The thruster under each float of a survey boat pushes with up to 110 N, 43 mm below the part wanted here. That part carries it from inside the hull, keeps the water out and cools the motor controller.

Datum is the float's centre line at the motor's flange, y aft. The hull floor is flat, 3 mm thick plastic, with a window 64 x 86 mm centred at y = 10. The thruster comes up through it and has four M4 screws at x = ±25, y = -24 and 44. A ring below the hull has eight M4 screws at x = ±39.5, y = -35, -5, 25 and 55.

On the dry side, M3 screws hold the controller at x = -20, y = 0 and 54, a contactor at x = 21, y = 3 and 51, and a terminal block at x = ±13, y = -48. An M16 x 1.5 gland for the motor leads sits at y = -17.5. There is 104 mm of width. Eighty a year, in salt water.

Heat has to pass from a dry controller into the water, so the part is one aluminium plate, 6061-T6, laser cut, drilled, tapped and anodised. Its underside meets the water through the hull's window.

It is 94 x 128 mm, which covers the window by 15 mm at each side for a bed of sealant. The ring below clamps the hull against it, so the soft plastic floor is gripped all round and carries no screw thread.

Thickness comes from the threads. M4 holes from below are drilled 8.9 mm deep, and at 12 mm thick they still leave 3.1 mm of solid metal. Every screw hole is blind, so none can leak. Only the gland goes through.

Strength is not critical: 110 N x 43 mm = 4.7 N m, and over screws 68 mm apart that is 70 N on a pair.

The part in build123d (millimetres):

```python
"""Drive plate."""

from build123d import *

SIDES = (1, -1)  # port, starboard
UP = (0, 0, 1)
DOWN = (0, 0, -1)
MOTOR_Y = 545
PLATE_W = 94
PLATE_L = 128
PLATE_T = 12
PLATE_Y = 4
PLATE_WINDOW_Y = 10
CLAMP_SCREWS = [(side * 39.5, PLATE_WINDOW_Y + y) for side in SIDES for y in (-45, -15, 15, 45)]
PAD_SCREWS = [(x, y) for x in (-25, 25) for y in (-24, 44)]
PHASE_Y = -17.5
ESC_AT, ESC, CONTACTOR_AT, CONTACTOR = (-20, 572), (34, 46, 16), (21, 572), (30, 40, 30)
JUNCTION_Y = 497
JUNCTION_SCREW_X = 13


def rod(d, a, b):
    return Solid.make_cylinder(d / 2, (Vector(b) - Vector(a)).length, Plane(a, z_dir=Vector(b) - Vector(a)))


def post(d, x, y, z0, z1):
    return rod(d, (x, y, z0), (x, y, z1))


PITCH = {3: 0.5, 4: 0.7, 5: 0.8}


def tapped(d, at, way, depth):
    """A blind metric thread, drilled two pitches deeper."""
    at, way = Vector(at), Vector(way)
    return rod(d, at, at + way * depth) + rod(d - PITCH[d], at, at + way * (depth + 2 * PITCH[d]))


def cut(*solids):
    add(list(solids), mode=Mode.SUBTRACT, clean=False)


def ears(at, size):
    """Where the two screws of a boxed module go."""
    return [(at[0], at[1] + side * (size[1] / 2 + 4)) for side in (-1, 1)]


DRIVE_EARS = [*ears(ESC_AT, ESC), *ears(CONTACTOR_AT, CONTACTOR)]
JUNCTION_SCREWS = [(side * JUNCTION_SCREW_X, JUNCTION_Y) for side in SIDES]

with BuildPart() as part:
    with BuildSketch():
        with Locations((0, PLATE_Y)):
            RectangleRounded(PLATE_W, PLATE_L, 8)
    extrude(amount=PLATE_T)
    cut(*(tapped(4, (x, y, 0), UP, 7.5) for x, y in PAD_SCREWS + CLAMP_SCREWS))
    cut(*(tapped(3, (x, y - MOTOR_Y, PLATE_T), DOWN, 7.5) for x, y in DRIVE_EARS + JUNCTION_SCREWS))
    cut(post(16, 0, PHASE_Y, 0, PLATE_T))  # M16 x 1.5 for the gland of the motor leads

result = part.part
```
